Under the table of a shaking incubator, one arm joins three cranks of 12.5 mm throw so that the table circles without turning. The middle crank is driven; the others idle.

Datum is the middle bearing axis at the arm's top face, with y to the rear. The idler axes are at (±170, 100). Every axis has two stacked bearings, 17 × 35 × 10 mm, whose top is level with the face. A 6 mm table plate lies on that face, with a 30 mm hole over each axis.

Crank webs turn 25 mm below the face. Balance plates sweep 15 mm below it, between 53 and 163 mm from the middle axis.

The side force is 700 N at 400 rpm, day and night. The three throws never agree exactly: the middle crank must locate the table, and the idlers must give slightly without rattling. The chamber runs at 4 to 65 °C. Expect spills and 70% ethanol. We need 1,200 a year, and €100,000 has to cover all the product's tooling.

Three rigid bearing seats would fight over small errors of throw, so only the middle one is tight. Its bore of 34.99 mm alone wouldn't keep it so: at 65 °C the aluminium outgrows the steel bearings by 0.018 mm, which would leave them 0.008 mm loose under a load that turns in the seat. Both middle bearings are therefore bonded in with a retaining compound rated to 150 °C. The arm is warmed to 100 °C for this, which opens the seat by 0.06 mm, so the bearings slide in without wiping the compound off. Worn ones need heat and a puller to come out.

- **Idler seats:** bored 35.4 mm for 35 mm bearings, with 0.2 mm of room all round. Two O-rings of 2 mm section sit in each, in 1.6 mm of space, so they are squeezed by 0.4 mm and take up the play.
- **Casting:** A356 in sand gives hubs and limbs in one light piece with a cheap pattern. Top face and all three seats are cut in one set-up, so the centres agree.
- **Limbs:** 36 mm wide and 12 mm thick, 3 mm above the balance plates. A short third limb runs forward and gives the table a screw in front of the cranks.
- **Hubs:** 23 mm deep, 2 mm above the crank webs. A 3 mm shoulder holds the bearings from below. The table's 30 mm holes overlap the outer rings by 2.5 mm and hold them from above, so no retaining rings are needed there.

Five M6 screws hold the table.

The model, in FreeCAD:

```python
"""Drive arm."""

import math

import FreeCAD as App
import Part
from FreeCAD import Vector

CRANKS = [(0, 0), (-170, 100), (170, 100)]  # main shaft and idlers, from the main axis
BORE = 35
BEARING_W = 10
BOSS_D = 54
SHOULDER = 3
DRAFT = 2
BOSS_H = 27
BOSS_BORE = BORE - 0.01  # the middle bearings are also bonded in, to stay tight at 65 C
RELIEF_D = 29
FLOAT_BORE = BORE + 0.4
DAMPER_GROOVE = (38.2, 2.7)
DAMPER_Z = (-1.5 * BEARING_W, -0.5 * BEARING_W)
LEAD_IN = 0.5
ARM_W, ARM_T, ARM_NOSE = 36, 12, -80
ARM_SCREWS = [(0, ARM_NOSE), *((f * x, f * y) for x, y in CRANKS[1:] for f in (0.3, 0.7))]


def discs(*rows):
    """Cylinders on the z axis: (diameter, from, to)."""
    return [Part.makeCylinder(d / 2, abs(z1 - z0), Vector(0, 0, min(z0, z1))) for d, z0, z1 in rows]


def holes(spots, d, depth=5):
    """Holes that reach depth to both sides of the plane."""
    return [Part.makeCylinder(d / 2, 2 * depth, Vector(x, y, -depth)) for x, y in spots]


def lead_in(d, z):
    """Chamfers the mouth of a bore."""
    return Part.makeCone(d / 2 - LEAD_IN, d / 2 + LEAD_IN, 2 * LEAD_IN, Vector(0, 0, z - 2 * LEAD_IN))


def arm_outline(end, r, z):
    """Outline from the main axis to a round end; the square end is inside the main boss."""
    a, b = Vector(0, 0, z), Vector(end[0], end[1], z)
    u = (b - a).normalize()
    side = Vector(-u.y, u.x, 0) * r
    return Part.Wire([
        Part.LineSegment(a - side, b - side).toShape(),
        Part.Arc(b - side, b + u * r, b + side).toShape(),
        Part.LineSegment(b + side, a + side).toShape(),
        Part.LineSegment(a + side, a - side).toShape(),
    ])


def arm_casting():
    slope = math.tan(math.radians(DRAFT))
    parts = []
    for end in [*CRANKS[1:], (0, ARM_NOSE)]:
        top = arm_outline(end, ARM_W / 2, 0)
        bottom = arm_outline(end, ARM_W / 2 - ARM_T * slope, -ARM_T)
        parts.append(Part.makeLoft([top, bottom], True, True))

    height = 2 * BEARING_W + SHOULDER
    boss = Part.makeCone(BOSS_D / 2 - height * slope, BOSS_D / 2, height, Vector(0, 0, -height))
    boss.rotate(Vector(0, 0, 0), Vector(0, 0, 1), 90)  # seam clear of the arms
    parts += [boss.translated(Vector(x, y, 0)) for x, y in CRANKS]
    casting = parts[0].multiFuse(parts[1:]).removeSplitter()

    def meets_boss(edge):
        """True for the edges where an arm runs into a boss."""
        p = edge.valueAt((edge.FirstParameter + edge.LastParameter) / 2)
        if p.z > -1 or min(v.Z for v in edge.Vertexes) < -ARM_T - 0.01:
            return False
        r = BOSS_D / 2 + p.z * slope
        return any(abs(math.hypot(p.x - x, p.y - y) - r) < 0.01 for x, y in CRANKS)

    return casting.makeFillet(3, [e for e in casting.Edges if meets_boss(e)])


cuts = []
for spots, bore in ((CRANKS[:1], BOSS_BORE), (CRANKS[1:], FLOAT_BORE)):
    tools = discs((RELIEF_D, 0, -BOSS_H), (bore, 0, -2 * BEARING_W)) + [lead_in(bore, 0)]
    cuts += [t.translated(Vector(x, y, 0)) for x, y in spots for t in tools]
grooves = discs(*((DAMPER_GROOVE[0], z - DAMPER_GROOVE[1] / 2, z + DAMPER_GROOVE[1] / 2) for z in DAMPER_Z))
cuts += [g.translated(Vector(x, y, 0)) for x, y in CRANKS[1:] for g in grooves]
cuts += holes(ARM_SCREWS, 6, BOSS_H)

arm = arm_casting()
for tool in cuts:
    arm = arm.cut(tool)

result = arm.removeSplitter()
Part.show(result)
```
